A fuse and circuit board lie under the right side of a machine's base, near the power supply's open 230 V terminals, and this removable panel covers them all. It also carries two air couplings and an electrical socket in its rear outer corner, each with an M12 thread and a nut 14 mm across flats. Measured from the machine's centre and the walls' front end, a table unit's foot is at x = 197 mm, with a fixed lip above the panel's edge out to x = 200, 3.3 mm over the supporting bars. The side wall starts at x = 302 and stands 3 mm above the bars, which are 30 mm wide at y = 80, 320 and 495. The front panel ends at y = 0 and the rear wall starts at 586; an M3 thread is at x = 210, y = 320. A hand may lean on it with 100 N. Needed: 300 a year.

Quick access to the fuse argues for as few screws as possible. The table unit's lip can hold one long edge, so a single countersunk M3 screw is enough. It also keeps the 230 V terminals shut away from anyone without a tool; the mains plug must be pulled before the screw is taken out.

The panel reaches 2.7 mm under the lip. With the screw out, tilting it 2 degrees lifts the outer edge by 104.5 x sin 2° = 3.6 mm, over the wall, and it draws free sideways.

It is laser-cut from 3 mm aluminium, which ends flush with the wall. The worst place to lean is the rear edge, 76 mm behind the last bar; 100 N there gives 7,600 / 157 = 48 MPa, well below yield. Anodising protects the top, with the countersink masked for earthing.

The three 12.2 mm holes lie 19 mm apart, because the nuts measure 16.2 mm across corners. The first is at y = 520, so its nut clears the rear bar, which ends at 510.

The model, in FreeCAD:

```python
"""Right deck."""

import FreeCAD as App
import Part
from FreeCAD import Vector

CLEARANCE = {3: 3.4, 4: 4.5, 5: 5.5, 6: 6.6}
BASE_L = 586
DECK_T, DECK_X, DECK_GAP = 3, 301.8, 0.3
BAR_Y = (80, 320, 495)
DECK_SCREWS = {-1: (-210, BAR_Y[1]), 0: (0, BAR_Y[2]), 1: (210, BAR_Y[1])}  # of the left, middle and right panel
DECK_FITTING_X = 282
BULKHEAD_Y = (520, 539)
DECK_SOCKET_Y = 558
Y_UNIT_X = 143
Y_FOOT_V, Y_ENDS = (44, 54), (DECK_GAP, BASE_L - DECK_GAP)  # the feet stand on the cross bars
DOWN = Vector(0, 0, -1)


def countersunk(spot, way, m, depth):
    hole = Part.makeCylinder(CLEARANCE[m] / 2, depth, spot, way)
    sink = Part.makeCone(1.125 * m, 0, 1.125 * m, spot, way)
    return [hole, sink]


side = 1

x0, x1 = sorted((side * (Y_UNIT_X + Y_FOOT_V[1] + DECK_GAP), side * DECK_X))
deck = Part.makeBox(x1 - x0, Y_ENDS[1] - Y_ENDS[0], DECK_T, Vector(x0, Y_ENDS[0], 0))
deck = deck.makeFillet(1, [e for e in deck.Edges if e.BoundBox.ZLength > DECK_T / 2])

cuts = [
    Part.makeCylinder(12.2 / 2, DECK_T, Vector(side * DECK_FITTING_X, y, 0))
    for y in (*BULKHEAD_Y, DECK_SOCKET_Y)
]
cuts += countersunk(Vector(*DECK_SCREWS[side], DECK_T), DOWN, 3, DECK_T)
for tool in cuts:
    deck = deck.cut(tool)

result = deck.removeSplitter()
Part.show(result)
```
